A slotted optical switch that finds a piston's home position needs a mount on a horizontal aluminium plate. Taking the plate's top and the switch's flat upright back as datums, the switch has two 3.2 mm holes 19 mm apart at a height of 17.5 mm, is 7 mm thick and weighs 4 g; the plate has two M3 threads 14 mm apart, 16 mm behind that back and centred on the switch. A bearing housing stands 15 mm to one side of the centre line, the only load is an occasional tug on the leads, the place is dry and indoors, and 600 mounts are made a year.

Two faces at right angles, one for the switch and one for the plate, make this a folded angle. It is laser-cut 304 sheet, bent once, and needs no coating.

The sheet is 3 mm thick, more than a 4 g switch needs for strength. That thickness gives M3 threads six pitches in the upright, so the switch is screwed on from the front with no loose nuts behind. These two holes are drilled and tapped after folding, so their height does not depend on the bend.

The upright is 22.5 high, 5 mm above the hole centres. The foot is 21 long, with 3.4 mm clearance holes 5 mm from its end, well clear of the bend. A width of 26 spans the switch's holes and leaves 2 mm to the bearing housing.

CAD program (OpenSCAD, mm):

```openscad
// Sensor bracket.

$fn = 96;

M3 = 3;
CLEAR_M3 = 3.4;
BRACKET_T = 3;
BRACKET_W = 26;
BRACKET_H = 22.5;
BRACKET_FOOT = 21;
BRACKET_SCREWS = 14;
BRACKET_EDGE = 5;
SENSOR_HOLES = 19;
SENSOR_UP = 17.5;

eps = 0.1;


// Rectangle from the origin, with its corner there rounded.
module rounded_corner(size, r) {
    hull() {
        translate([r, r]) circle(r);
        translate([r, 0]) square([size.x - r, size.y]);
        translate([0, r]) square([size.x, size.y - r]);
    }
}


// Section of a sheet folded at the origin; the inside radius is t.
module folded(foot, height, t) {
    difference() {
        rounded_corner([foot, height], 2 * t);
        translate([t, t]) rounded_corner([foot, height], t);
    }
}


difference() {
    rotate([90, 0, 0])
        linear_extrude(BRACKET_W, center = true)
            folded(BRACKET_FOOT, BRACKET_H, BRACKET_T);

    for (k = [-1, 1]) {
        translate([BRACKET_FOOT - BRACKET_EDGE, k * BRACKET_SCREWS / 2, -eps])
            cylinder(d = CLEAR_M3, h = BRACKET_T + 2 * eps);

        translate([-eps, k * SENSOR_HOLES / 2, SENSOR_UP])
            rotate([0, 90, 0])
                cylinder(d = M3, h = BRACKET_T + 2 * eps);
    }
}
```
